Inside a sealed wheel drive, one shaft joins brake, motor rotor and the reducer's sun wheel. Measured from the rear bearing's outer end face towards the wheel, it carries an 8 x 22 x 7 bearing at 0 to 7 mm, a brake hub of 8 mm bore with a 2 mm key at 7 to 18.5, a rotor hub of 12 mm bore at 36 to 55, a 10 x 22 x 6 bearing at 58 to 64, and at 65.5 to 73 a sun wheel of 10 mm bore with a flat 4 mm from its centre. An M8 x 1 cap nut with the encoder's magnet clamps the rear bearing and brake hub; its thread lies at -13 to -5.5. Motor torque peaks at 3.3 N m, the brake holds 1.3 N m, and speed reaches 3,200 rpm. 240 a year.

Every seat must run true to the others, so the shaft is turned in 42CrMo4 against the tailstock. Keyway and flat are milled afterwards.

Diameters step up from the rear: 8 mm for nut, bearing and brake, then 12.04 mm as a press seat for the rotor hub. A 13.4 mm collar stops the hub, and the front bearing sits on 9.98 mm. The cap nut clamps bearing and brake hub against the step at 18.5 mm, so the rear bearing locates the shaft. The collar ends 0.5 mm short of the front bearing, which lets the shaft float there and needs no shims.

The keyway is 1.2 mm deep. On the 6.8 mm left under it, the brake's 1.3 N m makes about 21 MPa of shear. A relief behind the thread lets the nut run home.

The part in CadQuery (millimetres):

```python
"""Rotor shaft. z runs towards the wheel; the rear bearing's outer end face, from which the brief measures, lies at z = 3.

The hub's seat is knurled from z = 48 to 54, which is not drawn.
"""

import math
import cadquery as cq

BELL_TOP = 11.5
BRAKE_HUB_L = 10
HUB_Z = 39
HUB_END = 58
HUB_BORE = 12
HUB_PRESS = 0.04
WEB_Z = 61
REDUCER_Z = 68
FRONT_BEARING = (10, 22, 6)
SHAFT_D, SHAFT_START, SUN_END, SUN_FLAT = 8, -10, 76, 4
SLIP, FLOAT = 0.02, 0.5  # of the rotor shaft in its bearings; the rear one locates it, and it floats in the front one
SHAFT_RELIEF = (6.5, -2, 0)
KEY, KEY_DEEP = (2, 2, 8), 1.2  # DIN 6885 A


def revolved(profile):
    """A round body about z from its (radius, z) section."""
    return cq.Workplane("XZ").polyline(profile).close().revolve(360, (0, 0, 0), (0, 1, 0))


def ring(outer, inner, low, high):
    return cq.Workplane("XY", origin=(0, 0, low)).circle(outer / 2).circle(inner / 2).extrude(high - low)


def solid_round(profile):
    return revolved([(0, profile[0][1]), *profile, (0, profile[-1][1])])


CENTRE_D = 2.5  # centre hole
KEY_Z = BELL_TOP + BRAKE_HUB_L / 2


def rotor_shaft_profiles():
    """The brake's end, without the thread's relief; the hub's seat; the sun wheel's end, which finds its bearing before the magnets reach the stator."""
    end, seat, front, step, collar = SHAFT_D / 2, (HUB_BORE + HUB_PRESS) / 2, (FRONT_BEARING[0] - SLIP) / 2, BELL_TOP + BRAKE_HUB_L, WEB_Z - FLOAT
    rear = end - SLIP / 2
    return ([(end - 0.6, SHAFT_START), (end, SHAFT_START + 0.6), (end, SHAFT_RELIEF[1]), (rear, SHAFT_RELIEF[2]), (rear, step), (seat - 0.3, step)],
            [(seat - 0.3, HUB_Z - 1), (seat, HUB_Z), (seat, HUB_END), (seat + 0.7, HUB_END)],
            [(seat + 0.7, collar), (front, collar), (front, SUN_END - 1), (front - 0.6, SUN_END)])


centre = cq.Workplane(obj=cq.Solid.makeCone(CENTRE_D / 2, 0, CENTRE_D / 2 * math.sqrt(3), pnt=cq.Vector(0, 0, SHAFT_START)))

# the brake's key
key = (
    cq.Workplane("XZ", origin=(0, SHAFT_D / 2 - KEY_DEEP, KEY_Z))
    .slot2D(KEY[2], KEY[0], 90)
    .extrude(-KEY[1])
)

# the flat that drives the sun wheel
flat = cq.Workplane("XY", origin=(0, SUN_FLAT, REDUCER_Z)).box(
    HUB_BORE, SHAFT_D, SUN_END - REDUCER_Z, centered=(True, False, False)
)

result = (
    solid_round(sum(rotor_shaft_profiles(), []))
    .cut(ring(SHAFT_D + 1, *SHAFT_RELIEF))
    .cut(centre)
    .cut(key)
    .cut(flat)
)
```
